The outer boom is a steel box section, 100 mm wide and 120 high, with 6 mm walls and 10 mm outside corner radii. Its rear end is open and needs closing against dirt and fingers.

A sliding stage inside stops 10 mm short of that end when drawn in, and travels 1,000 mm away from it. Rain gets in round the stage at the front mouth. At work the boom points up by as much as 55°, which makes the rear end its lowest point. Nothing bears on the closure. It stays on for the machine's life and is painted with the boom. Make it for 60 booms a year.

With no load to carry, this is a plain cover, laser-cut from 6 mm S355 like the tube it is welded to.

It lies on the tube's end, not inside it, so the stage keeps its full 10 mm. The plate is 96 × 116 mm with 8 mm corners, 2 mm inside the tube's outline all round. That step gives a fillet weld a ledge on the end of the wall, while the plate still covers the other 4 mm.

Water runs to this end whenever the boom is raised, so an 8 mm hole sits on the centreline, 50 mm below the middle. It also lets air in and out as the stage moves. Its lower edge is level with the tube's inside floor, so the corner drains too.

The hole is no larger because it has to keep fingers out. A finger goes into a round 12 mm hole, for which ISO 13857 asks for 80 mm to the stage. The stage comes to 16 mm from the plate's outer face, 64 mm too near. For a round 8 mm hole, 5 mm is enough.

The model, in build123d:

```python
"""Boom end."""

import math
from build123d import *

OUTER = dict(w=100, h=120, wall=6, r=10, start=-1330, end=215)  # the tube's section, and its two ends along the boom
BOOM_SIDE = OUTER["w"] / 2
Z = Vector(0, 0, 1)
LOW = (Align.CENTER, Align.CENTER, Align.MIN)


def outline(*corners):
    """A face inside corners given anticlockwise: (x, y), (x, y, fillet radius) or, for an arc round that point, (x, y, radius, "arc")."""
    centres = [Vector(c[:2]) for c in corners]
    radii = [c[2] if len(c) == 4 else 0 for c in corners]
    runs = []
    for k in range(len(corners)):
        a, b, ra, rb = centres[k - 1], centres[k], radii[k - 1], radii[k]
        way = (b - a).normalized().rotate(Axis.Z, math.degrees(math.asin((ra - rb) / (b - a).length)))
        runs.append([a + way.cross(Z) * ra, b + way.cross(Z) * rb, way])
    for corner, before, after in zip(corners, runs, runs[1:] + runs[:1]):
        if len(corner) == 3:
            cut = corner[2] * math.tan(math.radians(before[2].get_angle(after[2])) / 2)
            before[1], after[0] = before[1] - before[2] * cut, after[0] + after[2] * cut
    with BuildSketch() as face:
        with BuildLine():
            for corner, before, after in zip(corners, runs, runs[1:] + runs[:1]):
                Line(*before[:2])
                if len(corner) > 2:
                    TangentArc(before[1], after[0], tangent=before[2])
        make_face()
    return face.sketch


def rectangle(x0, x1, y0, y1, r=0):
    return outline(*[(x, y, r) if r else (x, y) for x, y in ((x0, y0), (x1, y0), (x1, y1), (x0, y1))])


def plate(t, shape, *holes):
    """A flat piece from z = 0 to t; each hole is a diameter followed by its places."""
    with BuildPart() as part:
        extrude(shape, t, dir=Z)
        for d, *places in holes:
            with Locations(*places):
                Cylinder(d / 2, t, align=LOW, mode=Mode.SUBTRACT)
    return part.part


result = plate(6, rectangle(2 - BOOM_SIDE, BOOM_SIDE - 2, 2 - OUTER['h'] / 2, OUTER['h'] / 2 - 2, 8), (8, (0, -50)))  # the hole drains the tube's floor, and is too small for a finger to reach the stage
```
